Cooling air enters a quadcopter's canopy through its open nose and leaves by two tail vents of about 290 mm² each; this grille fills the nose, keeps out anything thicker than 15 mm, and must not throttle the flow. Above the base plate at z = 0, the canopy's front edge follows a curve through y, z = (-82.5, 0), (-85.8, 30) and (-94.8, 58), its skin is 1.2 mm thick, and the mouth inside is 17 mm to each side at the foot and 15 mm at z = 51.5. It sees sun and dust, carries no load but a knock, and 1,000 are made a year.

The grille continues the canopy's skin, so it is moulded in ASA, which stands sunlight and bonds well. A face 1.2 mm thick stops on the canopy's edge and finishes flush with the outside. Behind it a spigot reaches 1.8 mm into the mouth with 0.25 to 0.4 mm of play a side at the canopy's edge, which centres the piece sideways while the adhesive sets. Its top ends more than 1 mm under the mouth's roof, so it doesn't set the height: until the adhesive has set, a flat plate is held against the canopy's bottom rim at the nose, and the foot rests on two 0.6 mm shims on that plate, one on each side of the stub of the mould's gate.

Three slots, each 13 mm high and 24 to 28 mm wide, open about 970 mm². The tail vents have 580 mm², so the grille is not the narrow point. The bars between the slots are 3 mm high. A vane 1.6 mm thick runs 4 mm further back behind each, which stiffens the bar and takes no air.

The foot stands 0.6 mm above the plate. The mould's gate is placed there, so its stub stays hidden and can't lift the canopy. The front rim is rounded by 0.8 mm.

CAD program (CadQuery, mm):

```python
"""Intake grille."""

import math
import cadquery as cq

DRAFT = 1
SHUT_DRAFT = 3                          # of open ends and notches, beside which the mould's halves shut on each other
CANOPY_DRAFT = 1.5
CROWN = 0.05
CANOPY_ROWS = [  # y, half width at the rim, height, shoulder radius
    (-104, 17.3, 44, 2), (-88, 17.8, 60, 2.5), (-72, 19, 67.5, 3.5), (-56, 20.5, 70, 5), (-40, 22, 68.5, 7),
    (-24, 23.5, 63.5, 9), (-8, 24.5, 56, 10), (8, 24.5, 48, 10), (24, 23.5, 42, 10), (40, 22, 38, 9),
    (56, 20.5, 35, 8), (72, 19.5, 32.5, 7), (88, 18, 29.5, 6), (104, 16, 24.5, 5), (120, 14, 18, 4),
    (136, 12, 11, 3.5), (152, 10, 3.5, 3), (168, 8.5, -4, 3)]
NOSE = [(-84, 0), (-87, 30), (-96, 58)]         # arc of the intake face: y, z
GRILLE_T, GRILLE_FACE, GRILLE_EDGE = 3, 1.2, 0.8    # its face stops on the canopy's edge
GRILLE_FOOT = 0.6                       # its foot, which carries the gate's vestige, stands clear of the plate
GRILLE_SPIGOT = [(16.7, -1), (14.8, 51.5)]      # half width, z; 0.25 to 0.4 clear a side at the canopy's edge
GRILLE_SLOTS = [(4, 17, 12, 12), (20, 33, 12, 12.5), (36, 49, 12.5, 14)]    # from z, to z, half widths there
VANE = (1.6, 4)                         # thickness and depth of the vanes behind the bars
sin, cos, tan = (lambda a, f=f: f(math.radians(a)) for f in (math.sin, math.cos, math.tan))


def across(y):
    """The plane at y with x across and z up; its normal points forward."""
    return cq.Workplane("XZ", origin=(0, y, 0))


def polar(radius, angle):
    return cq.Vector(radius * cos(angle), radius * sin(angle))


def both_sides(points):
    return [*points, *((-x, y) for x, y in reversed(points))]


def hull_section(y, half, height, radius, low=-14):
    side = lambda z: half - z * tan(CANOPY_DRAFT)
    eave = height - CROWN * half
    outline = (
        across(y)
        .moveTo(side(eave), eave)
        .lineTo(side(low), low)
        .lineTo(-side(low), low)
        .lineTo(-side(eave), eave)
        .threePointArc((0, height), (side(eave), eave))
        .close()
        .val()
    )
    section = cq.Face.makeFromWires(outline)
    shoulders = [v for v in section.Vertices() if v.Z > low + 1]
    return section.fillet2D(radius, shoulders).outerWire()


def hull():
    """The humped body, run out past nose, tail and rim."""
    return cq.Workplane(obj=cq.Solid.makeLoft([hull_section(*row) for row in CANOPY_ROWS]))


def nose_block(back=0.0, seam=False):
    """All that lies ahead of the hollow intake face, or of that face moved back. The seam to the canopy runs out straight at its foot, so that it leans all the way."""
    arc = [cq.Vector(y + back, z) for y, z in NOSE]
    if seam:
        hollow = cq.Edge.makeThreePointArc(*arc)
        arc[0] = hollow.arcCenter() + polar(hollow.radius(), SHUT_DRAFT)
    heel = arc[0] + polar(30, SHUT_DRAFT - 90)
    return (
        cq.Workplane("YZ")
        .moveTo(arc[0].x, arc[0].y)
        .threePointArc(arc[1], arc[2])
        .lineTo(-125, arc[2].y + 40)
        .lineTo(-125, heel.y)
        .lineTo(heel.x, heel.y)
        .close()
        .extrude(60, both=True)
    )


spigot = (
    across(NOSE[1][0])
    .polyline(both_sides(GRILLE_SPIGOT))
    .close()
    .extrude(15, both=True)
    .intersect(nose_block(GRILLE_T))
)
below_foot = cq.Workplane("XY", origin=(0, -90, GRILLE_FOOT)).rect(60, 60).extrude(-60)

grille = (
    hull()
    .intersect(nose_block(GRILLE_FACE, seam=True))
    .union(spigot)
    .cut(nose_block())
    .cut(below_foot)
)
grille = (
    grille.faces()
    .filter(lambda f: f.normalAt().y < -0.9)
    .edges()
    .filter(lambda e: e.Center().z > 1)
    .fillet(GRILLE_EDGE)
)

for low, high, narrow, wide in GRILLE_SLOTS:
    corners = both_sides([(narrow, low), (wide, high)])
    slot = cq.Sketch().polygon([*corners, corners[0]]).vertices().fillet(0.8)
    grille = grille.cut(across(-75).placeSketch(slot).extrude(30))

nose = cq.Edge.makeThreePointArc(*(cq.Vector(y, z) for y, z in NOSE))
for below, above in zip(GRILLE_SLOTS, GRILLE_SLOTS[1:]):
    z = (below[1] + above[0]) / 2
    y = nose.positionAt(z / NOSE[-1][1]).x + 1.5
    vane = (
        cq.Workplane("ZX", origin=(0, y, z))
        .rect(VANE[0], 2 * below[3])
        .extrude(VANE[1] + 1.5, taper=DRAFT)
    )
    grille = grille.union(vane)

result = grille
```
